An instrument rack stands on a field robot's load platform, and two rails join it to the structure below. Measured from a rail's middle and the platform's surface, the feet of 40 mm square slotted posts stand 20 mm up, at −355, 20 and 355 mm. Under the 3 mm platform, M6 threads wait at ±120 and ±270 mm. The platform is 1,000 mm long. Someone pushing the rack's top sideways with 300 N, 710 mm above the platform, lifts one of the two rails, 490 mm apart, with 435 N. The rail lies in rain and mud, and users may add fittings to it. 200 a year.

Stock 40 × 20 mm profile with an 8 mm slot matches the posts' width and their 20 mm height. Its slot takes the same M8 nuts as theirs, so corner brackets hold the posts and users can add fittings between them. It is 6063-T6, sawn to 810 mm and anodised against the weather.

Four M6 screws go down through the slot's floor, which is 7.8 mm thick. They don't share the lift evenly, as the outer posts stand 85 mm beyond the last screws. With all of it at one such post, the rail levers about the next screw, 150 mm further in, and the last one carries 435 × 235 / 150 = 682 N, which is little for M6. At each screw the slot is opened to 11 mm so that the 10 mm head passes. The heads end up below the rail's top, clear of anything laid across it.

The rail runs 30 mm past the outer posts. Apart from sawing, the four holes are its only machining.

The part in CadQuery (millimetres):

```python
"""Base rail."""

import cadquery as cq

RAIL_SCREW_X = [-270, -120, 120, 270]
CLEAR = {3: 3.4, 4: 4.5, 5: 5.5, 6: 6.6, 8: 9, 10: 11}  # clearance holes
PROFILE, SLOT, LIP, SLOT_DEPTH, SLOT_ROOM = 40, 8.2, 4.5, 12.2, 20.5
RAIL_L = 810
RAIL_H = 20
RAIL_SINK_D = 11


def t_slot():
    """The slot 8 groove, along the top of the rail."""
    half = [(SLOT / 2, 0), (SLOT / 2, -LIP), (SLOT_ROOM / 2, -LIP), (SLOT_ROOM / 2, -8.2), (SLOT_ROOM / 2 - 4, -SLOT_DEPTH)]
    return (
        cq.Workplane("YZ", origin=(-RAIL_L / 2, 0, RAIL_H))
        .polyline(half + [(-x, y) for x, y in reversed(half)])
        .close()
        .extrude(RAIL_L)
    )


chambers = (
    cq.Workplane("XY", origin=(0, 0, RAIL_H / 2))
    .pushPoints([(0, -30.4 / 2), (0, 30.4 / 2)])
    .box(RAIL_L, 5.6, RAIL_H - 5)
    .edges("|X")
    .fillet(2)
)

rail = (
    cq.Workplane("XY")
    .box(RAIL_L, PROFILE, RAIL_H, centered=(True, True, False))
    .edges("|X")
    .fillet(2)
    .cut(chambers)
    .cut(t_slot())
)

result = (
    rail.copyWorkplane(cq.Workplane("XY", origin=(0, 0, RAIL_H)))
    .pushPoints([(x, 0) for x in RAIL_SCREW_X])
    .cboreHole(CLEAR[6], RAIL_SINK_D, SLOT_DEPTH)
)
```
